- Joins the removable nose of a pipette controller to its housing and leads the air from a disc filter to a hose.
- Datum: the nose's axis and the top rim of its cone; up is into the housing.
- Cone: female thread 35 x 2 mm, from 1 to 8 mm below; off in three turns.
- Filter: housing 29 mm across, top face 6 mm below. Its female luer hub rises to 1.5 mm above, with lugs 7.78 mm across.
- Housing: two shells that close from both sides. Their floor has a 10.9 x 11 mm opening; its top lies 4.9 mm up, over a recess 35.2 mm across.
- Silicone hose, 2.5 mm bore, 4 mm outside, leaves rearward 10 mm up.
- Worst load: 50 N in any direction at the cone's tip, 61 mm below.
- Air at up to 0.2 bar; 10 to 35 °C; ethanol wipes.
- 20,000 a year.

Thread, luer, hose barb and anchorage all meet here, and one ABS moulding avoids joints that could leak. Split jaws form the thread and the barb.

The load at the tip sets the anchorage. A square post, 10.8 mm wide, is shut in between the shells and can't turn when the cone is screwed on. It is hollow, because the filter's lugs need a pocket of about 8.5 mm. If the post takes the whole moment, that is 50 N x 64 mm = 3200 N·mm. Bent toward a corner its section modulus is about 115 mm³, so the stress is 28 MPa, against some 40 MPa for ABS.

A collar above the post overlaps the floor by about 1.5 mm on two sides and carries a straight pull.

The threaded skirt clears the filter by about 0.8 mm all round. In the pocket stands a male luer, 4.0 mm at the tip with a 6% taper, which is drawn 6 mm deep in the hub. The hub is 4.29 mm wide at its mouth, so the tapers already meet after (4.29 - 4.0) / 0.06 = 4.8 mm. The filter would then seat about 1.2 mm lower than drawn, but the cone's floor lies only 0.4 mm under it. As drawn, the floor therefore meets the filter about 0.8 mm before the cone's rim is home, and the last 0.4 turn has to force the tapers together. The luer must lose 1.2 mm of its length at the tip, which stays 4.0 mm wide: LUER_IN = 4.8 and LUER_L = 6.8. The pocket keeps its depth, and the filter then seats 6 mm below the rim, as the brief has it. The barb's crest is 3.2 mm, so it stretches the hose by 30%.

The part in CadQuery (millimetres):

```python
"""Nose flange."""

import cadquery as cq

DRAFT = 0.75
THREAD_D = 35
THREAD_L = 7
RECESS_RIM = 1.2
RECESS_TOP = 2.3
FLOOR_Z = 5
POST = 10.8
ELBOW_Z = 10
FILTER_Z = -10
FILTER_R = 14.5
FILTER_H = 4
HUB_L = 7.5
LUG_D = 7.78
LUER_TIP = 4
LUER_TAPER = 0.06
LUER_L = 8
LUER_IN = 6
BARB_L, BARB_R, CREST_R, AIR_R, HOSE_R, HOSE_BORE_R = 6, 1.5, 1.62, 0.6, 2, 1.25  # for hose 2.5 x 4, bent to R10 at the least


def turned(*points):
    """A round body about z from (radius, height) points; a third number rounds that corner."""
    profile = cq.Sketch().polygon([p[:2] for p in points + points[:1]])
    for r, z, radius in (p for p in points if len(p) > 2):
        profile.vertices(cq.selectors.NearestToPointSelector((r, z, 0))).fillet(radius).reset()
    return cq.Workplane("XZ").placeSketch(profile).revolve(360, (0, 0, 0), (0, 1, 0))


def drafted(points, height, angle=DRAFT):
    """An outline extruded from the XZ plane, narrowing by the angle of draft."""
    return cq.Workplane("XZ").polyline(points).close().extrude(height, taper=angle)


def barb():
    """Hose barb: its tip enters the hose's bore, its crest is 1.3 times as wide."""
    return turned((0, -1), (BARB_R, -1), (BARB_R, 4.2), (CREST_R, 4.6), (HOSE_BORE_R - 0.05, BARB_L), (0, BARB_L))


def air_way(depth):
    """The drafted bore of a barb, down to this depth under its root."""
    return turned((0, -depth), (AIR_R, -depth), (AIR_R + 0.1, BARB_L), (0, BARB_L))


ELBOW = cq.Location((4, 0, ELBOW_Z), (0, 1, 0), 90)


def luer_cone():
    """A male luer, tip down."""
    return turned((0, 0), (LUER_TIP / 2, 0), ((LUER_TIP + LUER_TAPER * LUER_L) / 2, LUER_L), (0, LUER_L))


skirt, tip, pocket_r = THREAD_D / 2, FILTER_Z + FILTER_H + HUB_L - LUER_IN, LUG_D / 2 + 0.4
part = turned((0, -1.6), (FILTER_R + 0.6, -1.7), (FILTER_R + 0.8, -THREAD_L), (skirt - 0.6, -THREAD_L), (skirt, 0.6 - THREAD_L),
              (skirt, RECESS_RIM - 0.05), (2.6, RECESS_TOP - 0.22), (2.4, ELBOW_Z + 2.2, 2), (0, ELBOW_Z + 2.2))

# post and collar that the shells close on
post = [(POST / 2, 1), (POST / 2, FLOOR_Z + 0.3), (-POST / 2, FLOOR_Z + 0.3), (-POST / 2, 1)]
half = [(POST / 2 + 1.6, FLOOR_Z), (POST / 2 + 1.6, FLOOR_Z + 1), (POST / 2 - 0.6, FLOOR_Z + 2.4)]
collar = half + [(-x, z) for x, z in half[::-1]]
for side, wide in ((post, POST / 2), (collar, POST / 2 - 1.2)):
    block = drafted(side, wide)
    part = part.union(block).union(block.rotate((0, 0, 0), (0, 0, 1), 180))

part = part.cut(turned((0, -2), (pocket_r, -2), (pocket_r - 0.1, tip + LUER_L, 0.8), (0, tip + LUER_L)))  # room for the hub and its lugs
part = part.union(luer_cone().translate((0, 0, tip)))

hose_stop = turned((0, -4), (HOSE_R, -4), (HOSE_R, -0.2), (0, -0.2))
part = (
    part.union(barb().val().moved(ELBOW))
    .union(hose_stop.val().moved(ELBOW))
    .cut(air_way(4).val().moved(ELBOW))
    .cut(turned((0, tip), (1, tip), (0.85, ELBOW_Z + 0.8), (0, ELBOW_Z + 0.8)))
)

result = part
```
